This is the lower chassis plate of a small classroom rover, and everything else hangs on it. Measure x from the centre line and y backwards from the computer's front edge. Screws pass at x ±24.5, y 3.5 and 61.5 (M2.5), x ±7.35, y -24.5 (M2, for the caster) and x ±34.2, y 86.7 (M3). Two motors, 12 mm wide, lie on the axle line at y 68 and rise through the plate from x 35.8 outwards; their brackets rise beside them, up to 8.2 mm from the axle line, and have ears 7.2 by 25.2 mm, centred at x ±42.3, which the plate must locate. Terminal boards and plugs at the motors' inner ends start at x 32.2 and reach 11 mm behind the axle on the left, ahead of it on the right. A camera mount's two 3 mm thick legs hook under the plate at x 18.5 to 22.5, y -26 to -23. A battery hook 19.6 mm wide, reaching from y 3.5 to 11, drops through from above. Ahead of it the battery's lead passes through, and fingers must reach the computer's memory card, which ends at y -2.5. The wheels' inner faces are at x ±60.3. The load is 3.7 N between axle and caster; we need 2,000 a year.

Most neighbours meet this plate through a hole or a slot, so it is a flat outline, laser-cut from 3 mm cast acrylic. The outline is 70 mm wide at the nose and 113 at the tail, which leaves 3.8 mm to each wheel.

The motor bays are 16.8 mm wide and open at the plate's edge. A cross slot 7.5 mm wide locates each bracket by its ears with 0.15 mm a side. Each bay has a pocket for terminal board and plugs, and the right bay is the left one turned half round.

The slots for the camera legs are 3.25 mm wide, so the narrowest cut still takes a sheet 0.15 mm over its gauge. Their 5.3 mm length lets the legs spring inwards. The window is 20.6 mm wide for the hook.

Beside the window and the front screws the plate still has 43.6 mm of material. With all 3.7 N at mid-span of the 92.5 mm between axle and caster, it sees 86 / 65 = 1.3 MPa.

The part in FreeCAD (millimetres):

```python
"""Base plate."""

import math

import FreeCAD as App
import Part
from FreeCAD import Vector

SHEET, SHEET_PLAY = 3.0, 0.15  # the sheet is gauged to within this much; slots and screw lengths suit that range
M2_CLEAR, M25_CLEAR, M3_CLEAR = 2.4, 2.9, 3.4  # ISO 273, medium
AXLE_Y = 68.0
TAIL = [(56.5, 89, 8), (30, 91.5, 150)]
BASE_HALF = [(0, -38.3, 16), (20, -30.4, 70), (35, -19, 13), (35, 14, 70), (56.5, 66, 50), *TAIL]
PLATE_Y = -26.0  # front face of the camera mount
WINDOW_HALF = [(5.5, -16.3, 3), (10.3, -1, 40)]  # finger room at the memory card
WINDOW_END = 12.0
TAIL_HOLE = (34.2, 86.7)
MOTOR_BAY_X, MOTOR_BAY_W = 31.3, 16.8
EAR_BAY_PLAY = 0.3  # the bay locates the bracket by its ears
SHIM_SLOT_W = 2.0
SHIM_SLOT_Y = (-6.5, 12.2)
LEG_X = (18.5, 22.5)  # the legs bear a collision at top speed three times over, but only 15 N of a hand at the camera mount's top
LEG_PLAY, LEG_TRAVEL = 0.1, 1.2
LEG_SLOT_T = SHEET + SHEET_PLAY + LEG_PLAY  # the narrowest cut takes the thickest sheet
CASTER_Y = -24.5
CASTER_PITCH = 14.7
MOTOR_FACE_X = 60.3
GEARBOX_L = 9.0
CAN_L = 14.1
CAP_L = 1.4
CAN_END = -GEARBOX_L - CAN_L
MOTOR_END = CAN_END - CAP_L
SHIM_T = 1.0
BRACKET_SCREW_X, BRACKET_PITCH = 42.3, 18.0
EAR_W = 7.2
PI_PITCH, PI_INSET = (49.0, 58.0), 3.5
PI_HOLES = [(s * PI_PITCH[0] / 2, PI_INSET + y) for y in (0, PI_PITCH[1]) for s in (1, -1)]


def both_halves(half):
    return half + [(-x, y, r) for x, y, r in reversed(half) if x]


def rounded(corners):
    """A sheet through corners (x, y, radius)."""
    points = [Vector(x, y, 0) for x, y, _ in corners]
    arcs = []
    for i, (_, _, radius) in enumerate(corners):
        corner = points[i]
        back = (points[i - 1] - corner).normalize()
        ahead = (points[(i + 1) % len(points)] - corner).normalize()
        half_angle = back.getAngle(ahead) / 2
        reach = radius / math.tan(half_angle)
        middle = (back + ahead).normalize() * (radius / math.sin(half_angle) - radius)
        arcs.append((corner + back * reach, corner + middle, corner + ahead * reach))
    edges = []
    for i, arc in enumerate(arcs):
        edges.append(Part.LineSegment(arcs[i - 1][2], arc[0]).toShape())
        edges.append(Part.Arc(*arc).toShape())
    return Part.Face(Part.Wire(edges)).extrude(Vector(0, 0, SHEET))


def rounded_rectangle(x, y, length, width, radius):
    """A sheet with its low corner at (x, y)."""
    return rounded([(x, y, radius), (x + length, y, radius), (x + length, y + width, radius), (x, y + width, radius)])


def upright_slot(x, pitch, width):
    """A round-ended sheet along y, centred on (x, 0)."""
    r, end = width / 2, pitch / 2
    edges = [
        Part.LineSegment(Vector(x + r, -end, 0), Vector(x + r, end, 0)).toShape(),
        Part.Arc(Vector(x + r, end, 0), Vector(x, end + r, 0), Vector(x - r, end, 0)).toShape(),
        Part.LineSegment(Vector(x - r, end, 0), Vector(x - r, -end, 0)).toShape(),
        Part.Arc(Vector(x - r, -end, 0), Vector(x, -end - r, 0), Vector(x + r, -end, 0)).toShape(),
    ]
    return Part.Face(Part.Wire(edges)).extrude(Vector(0, 0, SHEET))


def hole(x, y, diameter):
    return Part.makeCylinder(diameter / 2, SHEET + 2, Vector(x, y, -1))


SIDES = [App.Placement(Vector(0, AXLE_Y, 0), App.Rotation(Vector(0, 0, 1), turn)) for turn in (0, 180)]  # the right drive is the left one turned half round
CASTER_HOLES = [(s * CASTER_PITCH / 2, 0) for s in (1, -1)]
TAIL_HOLES = [(s * TAIL_HOLE[0], TAIL_HOLE[1]) for s in (1, -1)]
SHIM_FACE_X = MOTOR_FACE_X + MOTOR_END - SHIM_T
SHIM_SLOT_X = SHIM_FACE_X + SHIM_T / 2
LEG_SLOT_W = LEG_X[1] - LEG_X[0] + LEG_TRAVEL + LEG_PLAY
LEG_SLOTS = [(s * (LEG_X[1] + LEG_PLAY - LEG_SLOT_W / 2), PLATE_Y + SHEET / 2) for s in (1, -1)]

plate = rounded(both_halves(BASE_HALF))
plate = plate.cut(rounded(both_halves(WINDOW_HALF + [(WINDOW_HALF[-1][0], WINDOW_END, 1.5)])))
for x, y in LEG_SLOTS:
    corner = Vector(x - LEG_SLOT_W / 2, y - LEG_SLOT_T / 2, -1)
    plate = plate.cut(Part.makeBox(LEG_SLOT_W, LEG_SLOT_T, SHEET + 2, corner))

# bays for motor, bracket ears and plugs
bays = [
    rounded_rectangle(MOTOR_BAY_X, -MOTOR_BAY_W / 2, MOTOR_FACE_X, MOTOR_BAY_W, 1),
    rounded_rectangle(MOTOR_BAY_X, 0, SHIM_SLOT_X + SHIM_SLOT_W / 2 - MOTOR_BAY_X, SHIM_SLOT_Y[1], 1),
    upright_slot(BRACKET_SCREW_X, BRACKET_PITCH, EAR_W + EAR_BAY_PLAY),
]
for side in SIDES:
    for bay in bays:
        plate = plate.cut(bay.transformed(side.toMatrix()))

holes = [hole(x, y, M25_CLEAR) for x, y in PI_HOLES]
holes += [hole(x, y, M3_CLEAR) for x, y in TAIL_HOLES]
holes += [hole(x, CASTER_Y + y, M2_CLEAR) for x, y in CASTER_HOLES]
plate = plate.cut(holes)

result = plate.removeSplitter()
Part.show(result)
```
